The folding arm of a repair stand swings on this pin, which also passes the pull of a draw bolt into the arm. From the arm's middle plane, its side walls lie between 15 and 19 mm, or 17 and 19 mm from 1.2 mm above the pin's axis upward, with 10 mm holes, and the bolt's eye, 18 mm wide with a 10 mm hole, sits in the middle; the pull is up to 4.2 kN, square to the pin. Beside the arm, a housing comes as near as 4 mm to the pin's axis and leaves 2.5 mm beyond the arm's sides up to 9 mm from that axis, and only 0.3 mm farther back, and the pin must be fitted from outside, stay in place when the arm is swung, and resist rain; 20,000 are needed a year.

The bolt pulls in the middle and the walls hold at the ends, so bending decides. With 2.1 kN at each wall, the middle sees 2,100 x 17 - 2,100 x 4.5 = 26 N m. On a solid 9.8 mm shank that is about 285 MPa. I use 23MnB4 steel, cold headed, quenched and tempered, then zinc plated.

The shank is 38.1 mm long for the 38 mm arm, so tightening the end screw cannot squeeze the walls together. The far end is tapped M6, 14 mm deep, and the drilled hole stops short of the middle, where bending is greatest.

The head is 17 mm wide, to bear well outside the 10 mm hole. It is a dome 2.5 mm high that falls to 0.8 mm at its rim, which keeps it inside the housing's gap. A 4 mm hexagon socket holds the pin while the screw is tightened.

CAD program (CadQuery, mm):

```python
"""Hinge pin. Z is its axis; z = 0 is the head's underside, on the arm's outer side, 19 mm from the arm's middle plane."""

import math

import cadquery as cq

PITCH = {4: 0.7, 5: 0.8, 6: 1, 10: 1.5}  # metric coarse threads
PIN_D = 9.8
PIN_HEAD_D = 17
PIN_HEAD_H = 2.5
PIN_TAP = 14
PIN_KEY, PIN_KEY_DEPTH = 4, 3
ARM_W = 38


def turned(*points):
    """A solid about Z from its (radius, height) corners."""
    return cq.Workplane("XZ").polyline(points).close().revolve(360, (0, 0, 0), (0, 1, 0))


def domed_pin(d, length, head_d, head_h):
    """A shank along -Z under a domed head."""
    return (
        cq.Workplane("XZ")
        .moveTo(head_d / 2, 0.8)
        .lineTo(head_d / 2, 0)
        .lineTo(d / 2, 0)
        .lineTo(d / 2, 0.3 - length)
        .lineTo(d / 2 - 0.3, -length)
        .lineTo(0, -length)
        .lineTo(0, head_h)
        .lineTo(head_d / 5, head_h)
        .tangentArcPoint((head_d / 2, 0.8), relative=False)
        .close()
        .revolve(360, (0, 0, 0), (0, 1, 0))
    )


def tapped(d, depth):
    """The room of a blind tapped hole along +Z, with the drill's run-out."""
    core, end = (d - PITCH[d]) / 2, depth + 3 * PITCH[d]
    return turned((0, 0), (d / 2, 0), (d / 2, depth), (core, depth), (core, end), (0, end + 0.6 * core))


PIN_LEN = ARM_W + 0.1
d = PIN_D
length = PIN_LEN
head_d = PIN_HEAD_D
head_h = PIN_HEAD_H
key = PIN_KEY
key_depth = PIN_KEY_DEPTH
thread = 6
thread_depth = PIN_TAP

socket = (
    cq.Workplane("XY", origin=(0, 0, head_h))
    .polygon(6, key / math.cos(math.pi / 6))
    .extrude(-key_depth)
)

bolt = (
    domed_pin(d, length, head_d, head_h)
    .cut(socket)
    .cut(tapped(thread, thread_depth).translate((0, 0, -length)))
)

result = bolt
```
